Datum: the floor, and the middle of a brush roller whose axis is 18 mm up. "Ahead" is the driving direction.
- The part closes a floor robot's roller tray from below, keeps the roller in, and lets it reach the floor. Owners remove it by hand to clear hair.
- Roller: 36 mm diameter, about 150 mm long.
- Tray: lower rim 5.5 mm up, 164 mm long, its outer faces there 21.9 mm ahead of and behind the axis. Four ledges, 14 mm wide, are centred 52 mm left and right. They stand out to 23.0 mm at the rim and to 22.9 mm at their tops, which are 18.5 mm up.
- At the right end it carries the roller's bearing block, 76 to 82 mm from the middle.
- At the left end a gear case begins 82 mm from the middle, and hangs down to 3.5 mm.
- A soft lip, 150 x 5 mm, is bonded underneath, 17.5 mm behind the axis.
- The robot's underside is 11.5 mm up from 28 mm ahead and from 85 mm to the right, and a cover under it hangs down to 9.5 mm from 31 mm ahead.
- The tray must ride up over door sills. It swings about an axis 42 mm ahead and 22 mm up, by 6.5 degrees up and 2.5 degrees down. Dusty, sometimes damp.
- 200,000 a year.

At the tray's rim the roller is 26 mm wide, so a frame with a 28 mm opening clears it by 1 mm each side. The frame is 2 mm thick, which leaves 3.5 mm to the floor, and its lower edges are chamfered.

Four hooks, 10 mm wide, reach up to the tray's ledges. Each overlaps its ledge's top by 0.7 mm, and bends by 0.8 mm as it passes the ledge's wider foot. With a 1.4 mm root and about 14 mm of length the strain is 1.5 x 1.4 x 0.8 / 14² = 0.9%, which moulded ABS takes again and again. The barbs slope at 45 degrees underneath, so a pull releases them. A tab stands out 10 mm at the right for the finger. Small posts beside the ledges stop the frame from sliding lengthwise.

Five skids along the front edge rise at about 42 degrees, and lift the tray over a sill instead of letting the frame butt against it. They lie near the tray's axis, so their tips rise only 1.4 mm when the tray is right up, and still clear the robot's underside by 0.3 mm. The barbs are undercut, so two slides draw out lengthwise beneath them.

The part in CadQuery (millimetres):

```python
"""Roller guard. x is the robot's right, y its heading, z up; the origin lies on the floor, 26 behind the roller's axis."""

import cadquery as cq

WALL = 2
DEEP_DRAFT = 0.6
HEIGHT = 77
UNDERSIDE = 11.5
ROLLER_Y = 26
TRAY_HALF = 82
TRAY_R = 21.5
TRAY_Z = 5.5
GUARD_SKIDS = (-68, -34, 0, 34, 68)
HOOK_X = 52
HOOK_W = 10
HOOK_H = 13


def plate(x0, x1, y0, y1, r):
    """A plate with rounded corners, as thick as the tray's floor."""
    return (
        cq.Workplane("XY", origin=(x0, y0, low))
        .box(x1 - x0, y1 - y0, WALL, centered=False)
        .edges("|Z")
        .fillet(r)
    )


GUARD_EDGE = TRAY_R + 1.7

low, catch, front = TRAY_Z - WALL, TRAY_Z + HOOK_H, ROLLER_Y + GUARD_EDGE + 1.8
hook = [(0.2, TRAY_Z), (1.6, TRAY_Z), (1.3, catch + 3.2), (0.2, catch + 3.2), (-1, catch + 1.2), (-1, catch + 0.9), (0.2, catch - 0.3)]  # 0.8 to bend; its barb lets go at 6 N
skid = [(front - 1, low), (front + 5, UNDERSIDE - 2.6), (front + 5, UNDERSIDE - 1.8), (front + 3, UNDERSIDE - 1.8), (front - 1.4, TRAY_Z), (front - 1.4, low)]

tray = plate(0.4 - TRAY_HALF, TRAY_HALF, ROLLER_Y - GUARD_EDGE - 1.8, front, 2).faces("<Z").edges().chamfer(1)
tab = plate(0, TRAY_HALF + 10, ROLLER_Y + 2, ROLLER_Y + 18, 3).faces("<Z").edges().chamfer(1)  # a finger pulls it off by this tab
guard = tray.union(tab).cut(plate(3 - TRAY_HALF, TRAY_HALF - 5, ROLLER_Y - 14, ROLLER_Y + 14, 2))

for x in GUARD_SKIDS:  # they lift the tray over a sill
    guard = guard.union(cq.Workplane("YZ", origin=(x, 0, 0)).polyline(skid).close().extrude(WALL / 2, both=True))

for x in (HOOK_X, -HOOK_X):
    sides = cq.Workplane("XY", origin=(x, 0, TRAY_Z)).rect(HOOK_W, 200).extrude(HEIGHT - TRAY_Z, taper=DEEP_DRAFT)
    for s in (1, -1):
        points = [(ROLLER_Y + s * (GUARD_EDGE + y), z) for y, z in hook]
        guard = guard.union(
            cq.Workplane("YZ", origin=(x, 0, 0))
            .polyline(points)
            .close()
            .extrude(HOOK_W, both=True)
            .intersect(sides)
        )

# these stand beside the tray's ledges
posts = (
    cq.Workplane("XY", origin=(0, ROLLER_Y, TRAY_Z))
    .rarray(2 * (HOOK_X - HOOK_W / 2 - 2.85), 2 * GUARD_EDGE, 2, 2)
    .rect(1.4, 2)
    .extrude(2.6)
)

result = guard.union(posts)
```
